- Joins a track module to the hull of a magnetic crawler. The module swings on it, 75° up and up to 56° down.
- Datum: z along the axis, outward, from the module's inner face.
- Hull face at z −20, with a bore of 27, 14 deep, and four M6 screws from inside on a 45 circle, at 45° to the middle of the motor lead's swing.
- Module bearings 25 x 37 x 7 at z 16 to 23 and 79 to 86.
- A ring bored 36 surrounds the axle from z −8 to 3 and must seal on it. Its four M5 screws, with 9.5 heads on a 56 circle, are driven from the hull's side with the axle in place.
- A 7 mm motor lead comes in sideways, centred at z 7, and goes on into the hull with a 3 mm sensor lead.
- A rubber grommet closes the bore's hull end round both leads. A bead on it, 20.8 across and 1.6 wide, holds it at z −29.5.
- An angle sensor, 19 x 14, faces a magnet at z 91.
- Hardest turn, at z 55: 1.8 kN along the track, and 1.5 kN sideways at the wall, 73 from the axis.
- Salt water. 160 a year.

Leads must pass through a piece that also carries the module, so the axle is a tube with a 19 mm bore. It is turned from super duplex stainless 1.4410, and then milled. Between the hull and the ring the axle stands in salt water, where tempered 420 stainless rusts and pits, and the O-rings then leak. The super duplex yields at 530 MPa, against 600 for the 420, which is still above the stresses estimated below.

- The window is 14 mm high and opens slightly more than half the round, so the lead stays clear over the 131° of swing.
- That leaves half a tube, so the root is 35.8 mm thick there and steps down to 25 mm only from the first bearing on. I estimate 240 MPa across the section in the hardest turn and 400 MPa at the window's corners, which therefore have a 4 mm radius. This is to be tested.
- The 60 mm flange is 8 mm thick and tapped M6. Four notches reach in to a radius of 22 mm and let the M5 heads pass.
- One O-ring groove seals in the hull's bore, the other in the ring.
- A circlip groove outside the outer bearing keeps the module on.

The model, in build123d:

```python
"""Pivot axle, of super duplex stainless 1.4410, since it stands in salt water. Goes into the module on the bench, with the motor lead threaded through its window, which clears the lead over the whole swing. The ring's screws pass the notches of its flange."""

from build123d import *

SLIP, SNUG, END_PLAY, LEAD_IN = 0.04, 0.01, 0.1, 0.5  # SNUG: the play of a g6 journal in its bearing
RING_GAP = 1.6
RING_WIDTH = 2.7
MODULE_X = 108
PIVOT_BEARING = (25, 37, 7)  # 6805
AXLE_ROOT_D, AXLE_SPIGOT_D, AXLE_BORE, AXLE_FLANGE_D, AXLE_FLANGE_T, AXLE_PCD = 36, 27, 19, 60, 8, 45
WINDOW_X = 1
WINDOW_ZS = (-2.5, 11.5)
WINDOW_R = 4
NOTCH_W = 22
NOTCH_R = 22
NOTCH_CORNER_R = 5.5
GROMMET_BEAD = (21, 4.5, 2)
CIRCLIP = (23.9, 32.7, 1.2)
SEAL_RING_T = 8
BLOCK_Z = 86
PIVOT_BEARING_ZS = (16, BLOCK_Z - PIVOT_BEARING[2])
HULL_W = 176
HULL_PAD = 14
HULL_SIDE = HULL_W / 2 - MODULE_X
BELOW = (Align.CENTER, Align.CENTER, Align.MAX)


def circle_of(count, diameter, z=0, start=0):
    return [Rot(0, 0, start + 360 * k / count) * Pos(diameter / 2, 0, z) for k in range(count)]


def half_section(*corners):
    """Half the section of a round piece about Z. A corner is (diameter, z), or (diameter, z, chamfer)."""
    spots = [Vector(c[0] / 2, c[1]) for c in corners]
    points = []
    for k, corner in enumerate(corners):
        neighbours = (spots[k - 1], spots[(k + 1) % len(spots)])
        points += [spots[k] + (n - spots[k]).normalized() * corner[2] for n in neighbours] if len(corner) > 2 else [spots[k]]
    with BuildSketch(Plane.XZ) as section:
        Polygon(*[(p.X, p.Y) for p in points], align=None)
    return section.sketch


def groove(d, root, z, width=RING_WIDTH):
    """The four corners of a groove about z."""
    return (d, z - width / 2), (root, z - width / 2), (root, z + width / 2), (d, z + width / 2)


def bore(d, depth):
    Cylinder(d / 2, depth, align=BELOW, mode=Mode.SUBTRACT)


AXLE_SEAL_ZS = (HULL_SIDE - 5, -SEAL_RING_T + 2.5)
CIRCLIP_Z = BLOCK_Z + END_PLAY
AXLE_START = HULL_SIDE - HULL_PAD
AXLE_END = BLOCK_Z + 3.5

d, spigot, flange, seat = PIVOT_BEARING[0] - SNUG, AXLE_SPIGOT_D - SLIP, HULL_SIDE + AXLE_FLANGE_T, PIVOT_BEARING_ZS[0]
root, clip, (bead_d, bead_z, bead_w), (z0, z1) = AXLE_ROOT_D - 0.2, CIRCLIP[2] + END_PLAY, GROMMET_BEAD, WINDOW_ZS
with BuildPart() as part:
    revolve(half_section((AXLE_BORE, AXLE_START, 1), (spigot, AXLE_START, LEAD_IN), *groove(spigot, AXLE_SPIGOT_D - 2 * RING_GAP, AXLE_SEAL_ZS[0]),
                         (spigot, HULL_SIDE), (AXLE_FLANGE_D, HULL_SIDE), (AXLE_FLANGE_D, flange, LEAD_IN), (root, flange),
                         *groove(root, AXLE_ROOT_D - 2 * RING_GAP, AXLE_SEAL_ZS[1]), (root, seat - 1, LEAD_IN), (28, seat - 1), (28, seat),
                         (d, seat), *groove(d, CIRCLIP[0], CIRCLIP_Z + clip / 2, clip), (d, AXLE_END, LEAD_IN), (AXLE_BORE, AXLE_END),
                         *groove(AXLE_BORE, bead_d, AXLE_START + bead_z, bead_w)[::-1]), Axis.Z)
    with BuildSketch(Plane.XZ):
        with Locations((WINDOW_X, z0)):
            RectangleRounded(AXLE_ROOT_D, z1 - z0, WINDOW_R, align=(Align.MAX, Align.MIN))
    extrude(amount=AXLE_ROOT_D, both=True, mode=Mode.SUBTRACT)
    with BuildSketch(Plane.XY.offset(HULL_SIDE)):
        with PolarLocations(NOTCH_R + NOTCH_W / 2, 4):
            RectangleRounded(NOTCH_W, NOTCH_W, NOTCH_CORNER_R)
    extrude(amount=AXLE_FLANGE_T, mode=Mode.SUBTRACT)
    with Locations(*circle_of(4, AXLE_PCD, flange, 45)):
        bore(6, AXLE_FLANGE_T)

result = part.part
```
